- Anchor for a safety cord. The cord catches a let-down machine door when someone leans on it or it slips off its pivots.
- Each of five doors has a cord with one anchor on the door's inner face and one under the roof behind it: 400 anchors a year.
- Cord: polyester, 4 mm thick. It pulls away from the surface at angles that change as the door swings, but always in the plane of that swing.
- Load: 300 N at the edge of the largest door puts up to 600 N into the cord.
- Surfaces: steel sheet 1.5 mm thick on the doors; steel 2 to 10 mm thick on the other side.
- Room: on a door, a folded flange stands 23.5 mm from the anchor's centre, in the plane of the swing.
- Dry, inside a cabinet.

The pull stays in one plane, so a flat plate set on edge in that plane is enough. It is laser-cut from 3 mm S235, welded on by its foot, and coated together with the door or cabinet.

The foot is 40 mm long, which spreads the pull over the door's thin sheet and still leaves 3.5 mm to the flange. Should the cord pull parallel to the surface, 600 N × 8 mm bends the foot with 4,800 / (3 × 40² / 6) = 6 N/mm². Set across the swing, the same plate would see 80.

The 7 mm hole takes the 4 mm cord with room to thread it. Above the hole 4.5 mm of metal remain: 600 / (2 × 4.5 × 3) = 22 N/mm² in shear. The plate narrows to a rounded top 16 mm high, so the cord meets no sharp corner there. Its edges are another matter: left sharp from the laser, both rims of the hole and the edges of the top and the sloping sides could cut the loaded cord, which bends over them. So before the plate is welded on, the hole is countersunk to 9 mm on both faces and the edges of the top and of both sloping sides are rounded by 0.5 mm, as the cord lies over a side when it pulls along the surface. The countersinks take 1 mm² from each sheared section, which leaves 600 / (2 × (4.5 × 3 − 1)) = 24 N/mm².

CAD program (OpenSCAD, mm):

```openscad
// Stay eye.

$fn = 96;

STAY_EYE = [40, 16, 3];
STAY_HOLE = 7;
STAY_SINK = 9;  // countersink on both faces, for the cord

corner_r = 6;
edge_r = 0.5;
eps = 0.01;

// Trapezoid with sharp feet and rounded upper corners. Its top and sides can be set in; its foot stays at 0.
module outline(length, high, r, inset = 0) {
    slope = atan2(high, length / 4);
    x = length / 4 - r * tan(slope / 2);
    foot = length / 2 - inset / sin(slope);

    hull() {
        polygon([[-foot, 0], [foot, 0], [0, high - inset]]);
        for (side = [-1, 1])
            translate([side * x, high - r])
                circle(r - inset);
    }
}

// The edges of the top and sides are rounded for the cord; those of the foot stay square for the weld.
module plate(length, high, t) {
    hull()
        for (a = [0 : 15 : 90])
            linear_extrude(height = t - 2 * edge_r * (1 - sin(a)), center = true)
                outline(length, high, corner_r, edge_r * (1 - cos(a)));
}

module stay_eye() {
    length = STAY_EYE[0];
    high = STAY_EYE[1];
    t = STAY_EYE[2];
    sink = (STAY_SINK - STAY_HOLE) / 2;

    rotate([90, 0, 0])
        difference() {
            plate(length, high, t);
            translate([0, high / 2, 0]) {
                cylinder(d = STAY_HOLE, h = t + 2 * eps, center = true);
                for (side = [0, 1])
                    mirror([0, 0, side])
                        translate([0, 0, t / 2 - sink])
                            cylinder(d1 = STAY_HOLE, d2 = STAY_SINK + 2 * eps, h = sink + eps);
            }
        }
}

stay_eye();
```
